On a dividing head's crank, the user pulls this grip to lift an index needle out of a hole plate, then turns the crank by it. Distances are from the free end of the plunger's sleeve.

- The sleeve is 13.9 mm in diameter and stands 37 mm out of the crank.
- The needle's 5.98 mm stem comes out through the sleeve's end and projects 13 mm. The grip must move with it.
- At rest the grip sits on the sleeve's end. Its stroke is 12 mm, against a spring of 4 to 10 N.
- A slot 3.2 mm wide runs back 12.1 mm from the sleeve's end. At rest the grip must not turn. Pulled right out, it must revolve in the hand or park with the needle lifted.
- Turning the crank takes up to about 100 N of hand force (estimated).
- The machine table comes within 20 mm of the plunger's axis.
- Oily hands, chips; 2,000 a year.

This is a handle that also guides and stops the needle. All its main shapes are round about one axis, so I turn it from free-cutting steel bar and blacken it.

A 14 mm bore, 29 mm deep, slides on the sleeve. At full pull 17 mm still overlaps, so the grip stays straight under a side push. The bore's floor rests on the sleeve's end and stops the needle's inward travel.

Beyond the floor, 13 mm of metal holds the stem in a 6 mm bore. A 3 mm cross hole there takes a roll pin through grip and stem.

A second hole, 10 mm back from the floor, holds a 3 mm guide pin that runs in the sleeve's slot. The pin leaves the slot after 10 + 1.5 = 11.5 mm. At 12 mm the grip is free to revolve, and the pin can park on the sleeve's end.

The outside is 20 mm, which leaves 10 mm to table level. It is knurled over 29 mm for oily hands and tapers toward the crank.

Those 10 mm are too few for fingers, which need about 25 mm. Where the table reaches under the grip, it can crush them at the bottom of the turn. A thinner grip is no cure, as the 14 mm bore alone leaves only 20 - 7 = 13 mm. This line therefore goes into the dividing head's instructions: "Bolt the head down where the table ends short of the crank, or raise it on a 15 mm plate no wider than its foot. Otherwise the table or the plate can crush your fingers under the grip." A table that ends short of the crank also clears a finger hooked behind the grip. The plate makes the gap 10 + 15 = 25 mm.

The model, in build123d:

```python
"""Plunger grip. Z runs along the plunger, away from the crank; the sleeve's free end is at z = 122."""

from build123d import *

CUT = Mode.SUBTRACT
UP, DOWN = (Align.CENTER, Align.CENTER, Align.MIN), (Align.CENTER, Align.CENTER, Align.MAX)
ALONG = Rot(0, 90, 0)  # turns Z to point along X


def radial(radius, angle, z=0):
    """A place on a rim about Z, facing outward."""
    return Rot(0, 0, angle) * Pos(radius, 0, z) * ALONG


SLEEVE_D = 14
SLEEVE_END = 122
GRIP_D = 20  # only 10 above table level: the instructions keep the table short of the crank, or raise the head by 15
GRIP_AT = 93
GRIP_END = 135
KNURL = (101, 130)
STEM_D = 6
GUIDE_AT = 112
GUIDE_D = 3
ROLL_PIN, GUIDE_PIN = radial(GRIP_D / 2, 180, 127.5), radial(GRIP_D / 2, 90, GUIDE_AT)
GUIDE_HOLE = [GUIDE_PIN], GUIDE_D - 0.03, (GRIP_D - SLEEVE_D) / 2 + 2


def steps(start, *lengths, mode=Mode.ADD):
    """Diameters along Z from start, each as (diameter, where it ends)."""
    for d, end in lengths:
        with Locations((0, 0, start)):
            Cylinder(d / 2, end - start, align=UP, mode=mode)
        start = end


def rims(part, *corners):
    """The circular edges about Z at these (diameter, z)."""
    circles = part.edges().filter_by(GeomType.CIRCLE)
    return [e for e in circles for d, z in corners if abs(e.radius - d / 2) + (e.arc_center - Vector(0, 0, z)).length < 1e-3]


def drilled(places, d, depth):
    with Locations(*places):
        Cylinder(d / 2, depth, align=DOWN, mode=CUT)
        Cylinder(d / 2, 0.5, align=UP, mode=CUT)


with BuildPart() as grip:
    with Locations((0, 0, GRIP_AT)):
        Cone(SLEEVE_D / 2 + 1, GRIP_D / 2, KNURL[0] - GRIP_AT, align=UP)
    steps(KNURL[0], (GRIP_D, KNURL[1]), (GRIP_D - 1, KNURL[1] + 1.5), (GRIP_D, GRIP_END))
    fillet(rims(grip, (GRIP_D, GRIP_END)), 2)
    steps(GRIP_AT, (SLEEVE_D, SLEEVE_END), (STEM_D, GRIP_END), mode=CUT)
    drilled([ROLL_PIN], 3, GRIP_D)
    drilled(*GUIDE_HOLE)

result = grip.part
```
